A robot's three circuit boards need a seat on its flat base plate, 3 thick. Datum: the plate's top above mid-axle, x to the tail, y to the right.

- Controller board, 1.6 thick, underside at z 8. Holes (-60.6, 24.3), (-35.6, 43.3), (-27, -5), (6, 0). Edges: y 48 near the second; x -31 and y -13 near the third; x 10 near the fourth.
- Motor driver, 43 square, centred on (35, 0), underside at z 8, holes 37 apart. It gives off about 2 W.
- Computer's right side: underside at z 10, holes (70.5, 13), (119.5, 13).

The plate offers M3 holes under the first two and at (-35.6, -43.3), and an M2.5 opening at (70.5, 13). Keep clear of cable openings at x -10.5 to 10.5, |y| 14.5 to 29, and a 20 mm hole at (-49.5, 0). On the plate stand M3 nuts at (117, 20) and (117, -20), and the motor holders' heads, 3 high, at x 11.6 to 29.6, |y| 26.4 to 29.5.

Plugs are pushed in by hand. We need 50 a year.

One frame with ten bosses replaces a handful of loose spacers. It prints flat with the bosses up, in PETG, which stands the driver's warmth better than PLA and takes tapping screws without splitting.

The frame is 2.4 thick. An 18 wide spine runs between the cable openings, and 7 wide bars branch to the boards. At the front the arm passes beside the 20 mm hole.

Where the plate has a hole under a boss, a bolt goes right through board, boss and plate. The third M3 screw is countersunk in a 9 mm pad. The other bosses have pilot holes of 0.8 of the screw's size: 2.4 for 3 mm screws, 2.0 for the computer's 2.5.

Walls 1.6 thick stand 0.3 off the edges of the controller board and at two opposite corners of the driver. They guide the boards down until the screws are in. A plug pushed in from above presses the board onto the bosses. A sideways push is taken by the screws: 3 mm in the boards' 3.2 mm holes, they stop a board after 0.1, before it reaches a wall.

The model, in FreeCAD:

```python
"""Board carrier. Carries the controller board, the driver and the computer's right side, for which the deck has too few holes."""

import FreeCAD as App
import Part
from FreeCAD import Vector

M3_HOLE = 3.4
M25_HOLE = 2.9
SPARE_HOLES = [(-52.5, 48.2, 3), (-60.6, 24.3, 3.8), (-35.6, 43.3, 3.4), (-29.2, 40.4, 3.6), (-23, 24.3, 3.8), (-17.2, 33.4, 5),
               (30.6, 14.2, 4.5), (47, 45, 3), (57, 45, 3), (61, 37.5, 4), (104.5, 15, 3.4), (128.5, 15, 3.4)]
SINK_HEAD_D = 6.8  # ISO 10642 M3
PI_SPACER_L = 10
LEAD_IN = 0.6
BOARD_T = 1.6
PI_HOLE_IN = 3.5
PI_HOLES = (58, 49)
PI_CORNER = (123, -48.5)
PI_HOLES_AT = [(PI_CORNER[0] - PI_HOLE_IN - a, PI_CORNER[1] + PI_HOLE_IN + b) for a in (0, PI_HOLES[1]) for b in (0, PI_HOLES[0])]
DRIVER_X = 35
DRIVER_W = 43
DRIVER_HOLES = 37
CONTROLLER_OUTLINE = [(-65, 14), (-54, 3), (-31, 3), (-31, -13), (10, -13), (10, 13), (-11, 13), (-11, 48), (-54, 48), (-65, 37)]
CONTROLLER_HOLES = [SPARE_HOLES[1][:2], SPARE_HOLES[2][:2], (-27, -5), (6, 0)]
CARRIER_T, CARRIER_R, SPINE_W, BAR_W, FRONT_ARM_Y = 2.4, 2, 18, 7, 16.5
CARRIER_SCREW_AT, CARRIER_PAD_D = (SPARE_HOLES[2][0], -SPARE_HOLES[2][1]), 9
BOSS_H, BOSS_D, PI_BOSS_D, PILOT = 8, 7.5, 6, 0.8  # a tapping screw's pilot hole, as a share of its size
FENCE_W, FENCE_T, FENCE_PLAY = 6, 1.6, 0.3


def about(middle, width):
    return middle - width / 2, middle + width / 2


def rods(d, span, places):
    """Upright cylinders between two heights; places are in x, y order."""
    low, high = span
    return [Part.makeCylinder(d / 2, high - low, Vector(x, y, low)) for x, y in places]


def both(*places):
    return [(x, side * y) for x, y in places for side in (-1, 1)]


DRIVER_HOLES_AT = both(*[(x, DRIVER_HOLES / 2) for x in about(DRIVER_X, DRIVER_HOLES)])


def fence(hole, turn, reach, width=FENCE_W):
    """A wall with a lead-in, for the edge of a board that lies reach from its hole."""
    face, top = reach + FENCE_PLAY, BOSS_H + BOARD_T + LEAD_IN
    points = [(0, 0), (face + FENCE_T, 0), (face + FENCE_T, top), (face + LEAD_IN, top), (face, top - LEAD_IN), (face, BOSS_H), (0, BOSS_H), (0, 0)]
    section = Part.Face(Part.makePolygon([Vector(x, -width / 2, z) for x, z in points]))
    wall = section.extrude(Vector(0, width, 0))
    return wall.rotated(Vector(0, 0, 0), Vector(0, 0, 1), turn).translated(Vector(hole[0], hole[1], 0))


(nose, side, front, rear), (pi_tail, pi_bolt) = CONTROLLER_HOLES, PI_HOLES_AT[1::2]
(edge_xs, edge_ys), margin = zip(*CONTROLLER_OUTLINE), (DRIVER_W - DRIVER_HOLES) / 2
bars = [((side[0], pi_tail[0]), (0, 0), SPINE_W), ((side[0], side[0]), (CARRIER_SCREW_AT[1], side[1]), BAR_W),
        ((nose[0], side[0]), (FRONT_ARM_Y, FRONT_ARM_Y), BAR_W), ((nose[0], nose[0]), (FRONT_ARM_Y, nose[1]), BAR_W),
        *[((x, x), about(0, DRIVER_HOLES), BAR_W) for x in about(DRIVER_X, DRIVER_HOLES)], *[((x, x), (0, y), BAR_W) for x, y in (pi_tail, pi_bolt)]]

boxes = [Part.makeBox(x1 - x0 + BAR_W, y1 - y0 + width, CARRIER_T, Vector(x0 - BAR_W / 2, y0 - width / 2, 0))
         for (x0, x1), (y0, y1), width in bars]
frame = boxes[0].multiFuse(boxes[1:]).removeSplitter()
frame = frame.makeFillet(CARRIER_R, [e for e in frame.Edges if e.BoundBox.ZLength > CARRIER_T / 2])

added = rods(CARRIER_PAD_D, (0, CARRIER_T), [CARRIER_SCREW_AT])
added += rods(BOSS_D, (0, BOSS_H), CONTROLLER_HOLES + DRIVER_HOLES_AT)
added += rods(PI_BOSS_D, (0, PI_SPACER_L), [pi_tail, pi_bolt])
for hole, turn, reach in ((side, 90, max(edge_ys) - side[1]), (rear, 0, max(edge_xs) - rear[0]),
                          (front, -90, front[1] - min(edge_ys)), (front, 180, front[0] - CONTROLLER_OUTLINE[2][0])):
    added.append(fence(hole, turn, reach))
for hole, turns in ((DRIVER_HOLES_AT[1], (90, 180)), (DRIVER_HOLES_AT[2], (-90, 0))):
    for turn in turns:
        added.append(fence(hole, turn, margin, 2 * (margin + FENCE_PLAY + FENCE_T)))
carrier = frame.multiFuse(added).removeSplitter()

holes = rods(M3_HOLE, (0, BOSS_H), [nose, side, CARRIER_SCREW_AT])
sink_h = (SINK_HEAD_D - M3_HOLE) / 2
holes.append(Part.makeCone(M3_HOLE / 2, SINK_HEAD_D / 2, sink_h, Vector(*CARRIER_SCREW_AT, CARRIER_T - sink_h)))
holes += rods(3 * PILOT, (0, BOSS_H), [front, rear, *DRIVER_HOLES_AT])
holes += rods(M25_HOLE, (0, PI_SPACER_L), [pi_bolt])
holes += rods(2.5 * PILOT, (0, PI_SPACER_L), [pi_tail])
for hole in holes:
    carrier = carrier.cut(hole)

result = carrier.removeSplitter()
Part.show(result)
```
